Design the driven gear of a tape feeder's sprocket, 2,000 a year. Its back face is the datum and takes a 1.0 mm thick pin wheel, whose 13 H5 bore it must centre within 0.02 mm of play. Three M2 × 4 screws come through that wheel on a 10 mm radius, each in line with a tooth, and reach 3.0 mm past the datum, the last 0.2 mm being a chamfered point.

It turns on two flanged bearings, 8 mm outside (+0/−0.005) and 2.5 mm wide, with flanges 9.2 × 0.6 mm at their outer ends. Those ends lie 3.5 mm in front of the datum and 3.0 mm behind it. Their radial play is only 0.013 to 0.020 mm and must not be used up. A steel pinion, module 0.5 and 20 degrees, meshes in front of the datum with 0.03 mm of backlash; one tooth must give 6 degrees. Jam torque is 0.38 N m.

Six degrees a tooth means 60 teeth, so the pitch circle is 30 mm and a jam puts 25 N on the teeth. Over a 3.5 mm face that is about 34 MPa, light work for C360 brass, which also turns, hobs and taps cleanly.

A hub behind the back face centres the wheel at 13 h6 and runs on to 2.4 mm, where the rear bearing's flange rests on its end. The front flange sinks flush into a 9.8 mm pocket. Both bearings share one 7.99 ±0.003 mm reamed bore: 0.002 to 0.013 mm tight, never more than their play. Hub, back and bore are cut in one chucking so that they run true together.

At the hub's foot the back is undercut by 0.1 mm, which sinks the tool's radius and lets the wheel lie flat. The hub stays well inside the tooth roots, so the hob runs out freely. The tapped holes go right through for the tap, and the screws still engage 2.8 mm.

CAD program (build123d, mm):

```python
"""Gear. The back, which takes the pin wheel, on z = 0; a tooth and a tapped hole on +x."""

from math import acos, cos, degrees, pi, radians, tan
from build123d import *

WHEEL_T = 1
WHEEL_BORE = 13  # ground to H5
BEARING_D = 8
FLANGE_W = 0.6
MODULE = 0.5
TEETH = 60  # one tooth feeds 2 mm of tape
PRESSURE_ANGLE = 20
BACKLASH = 0.03
PITCH_R = MODULE * TEETH / 2
GEAR_R = PITCH_R + MODULE
ROOT_R = PITCH_R - 1.25 * MODULE
ROOT_FILLET = 0.3 * MODULE
GEAR_W = 3.5
CHAMFER = 0.2
STAND_OFF = 2  # of the pin wheel from the rear bearing's face
HUB_D = WHEEL_BORE - 0.005  # centres the pin wheel
HUB_H = WHEEL_T + STAND_OFF - FLANGE_W  # the rear flange lies on its end
UNDERCUT, UNDERCUT_D = 0.1, 17.5  # sinks the tool's radius at the hub's foot into the back
SEAT_D = BEARING_D - 0.01  # one reamed bore, a light press fit for both bearings
SEAT_LEAD = 0.1
FLANGE_POCKET_D = 9.8  # the front flange lies flush in it
SCREWS = 3
SCREW_CIRCLE_R = 10
SCREW_D = 2
MOUTH_D = 2.6  # chamfer of the tapped holes


def flank_point(r):
    """The involute at radius r, on the +y side of a tooth gap that lies on +x."""
    at_pitch = radians(PRESSURE_ANGLE)
    at_r = acos(PITCH_R * cos(at_pitch) / r)
    half_gap = (pi * MODULE / 2 + BACKLASH) / (2 * PITCH_R)
    half_gap += (tan(at_r) - at_r) - (tan(at_pitch) - at_pitch)
    return Vector(r, 0).rotate(Axis.Z, degrees(half_gap))


root, pitch, tip = (flank_point(r) for r in (ROOT_R, PITCH_R, GEAR_R + CHAMFER))
with BuildSketch() as tooth_gap:
    with BuildLine():
        mirror(ThreePointArc(root, pitch, tip), Plane.XZ)  # one arc for the hobbed involute
        ThreePointArc(root, (ROOT_R, 0), (root.X, -root.Y))
        Line(tip, (tip.X, -tip.Y))
    make_face()
    fillet(tooth_gap.vertices().group_by(Axis.X)[0], ROOT_FILLET)
with BuildPart() as gear:
    with BuildSketch(Plane.XZ) as section:
        Polygon((SEAT_D / 2, -HUB_H), (HUB_D / 2, -HUB_H), (HUB_D / 2, UNDERCUT), (UNDERCUT_D / 2, 0),
                (GEAR_R, 0), (GEAR_R, GEAR_W), (FLANGE_POCKET_D / 2, GEAR_W),
                (FLANGE_POCKET_D / 2, GEAR_W - FLANGE_W), (SEAT_D / 2, GEAR_W - FLANGE_W), align=None)
        hub_end, back, *_, front = (row.sort_by(Axis.X) for row in section.vertices().group_by(Axis.Y))
        chamfer([hub_end[-1], back[-1], *front], CHAMFER)
        chamfer(section.vertices().group_by(Axis.X)[0], SEAT_LEAD)
    revolve(axis=Axis.Z)
    with BuildSketch():
        with PolarLocations(0, TEETH, 180 / TEETH):
            add(tooth_gap.sketch)
    extrude(amount=GEAR_W, mode=Mode.SUBTRACT)
    with Locations((0, 0, GEAR_W)), PolarLocations(SCREW_CIRCLE_R, SCREWS):
        CounterSinkHole(SCREW_D / 2, MOUTH_D / 2, counter_sink_angle=90)

result = gear.part
```
